A kite-shaped dulcimer has a rim of four side walls. This part is one of the two long walls, from the wide corner to the head.

- Taking the outer corner as datum, its outer face runs 519 mm along the instrument's centreline and leans 11 degrees toward it.
- At the corner it meets a short wall that leans 28.5 degrees the other way.
- At the head it ends flush with a flat shoulder square to the centreline.
- Top and back plates lie 70 mm apart. Linings are glued inside along both edges, and blocks stand behind both ends, 448 mm apart along the wall.
- Eight strings pull 800 N along the box; allow for half of that in one wall.
- Visible from outside. 80 a year.

A straight wall needs no bending, so I saw it from planed walnut strip, 3 mm thick and 70 mm high. It is 528.7 mm long on the outer face.

At the corner the two walls turn through 39.5 degrees. Each takes half, a 19.75 degree mitre, so the cut faces match in length. The head end is cut at 11 degrees and so lies flat against the shoulder.

If it took 400 N alone, the stress would be only 400 / (3 x 70) = 1.9 MPa. Buckling matters more: a bare strip over the 448 mm between the blocks would bow at roughly 90 N. The glued linings and plates hold both edges straight, which is what makes 3 mm enough.

The part in CadQuery (millimetres):

```python
"""Long side."""

from math import cos, radians, tan
import cadquery as cq

DEPTH = 76
PLATE_T, SIDE_T = 3, 3
RIM_H = DEPTH - 2 * PLATE_T
NECK_Y = 785
CORNER_Y = 266
SHORT_ANGLE, LONG_ANGLE = 28.5, 11  # the lean of the sides
CORNER_MITRE = (SHORT_ANGLE + LONG_ANGLE) / 2


def slope(angle):
    return tan(radians(angle))


def rim_angle(y):
    """The lean of the right-hand side at y."""
    return LONG_ANGLE if y > CORNER_Y else -SHORT_ANGLE


def run(y0, y1):
    """The length of rim between two stations."""
    return (y1 - y0) / cos(radians(rim_angle((y0 + y1) / 2)))


def mitred_strip(length, thick, high, start, end):
    """A strip along Y with its outer face on X = 0, and each end mitred by so many degrees."""
    return (
        cq.Workplane("XY")
        .polyline([(0, 0), (0, length), (-thick, length + thick * slope(end)), (-thick, thick * slope(start))])
        .close()
        .extrude(high / 2, both=True)
    )


LONG_SIDE = run(CORNER_Y, NECK_Y), SIDE_T, RIM_H, CORNER_MITRE, LONG_ANGLE

result = mitred_strip(*LONG_SIDE)
```
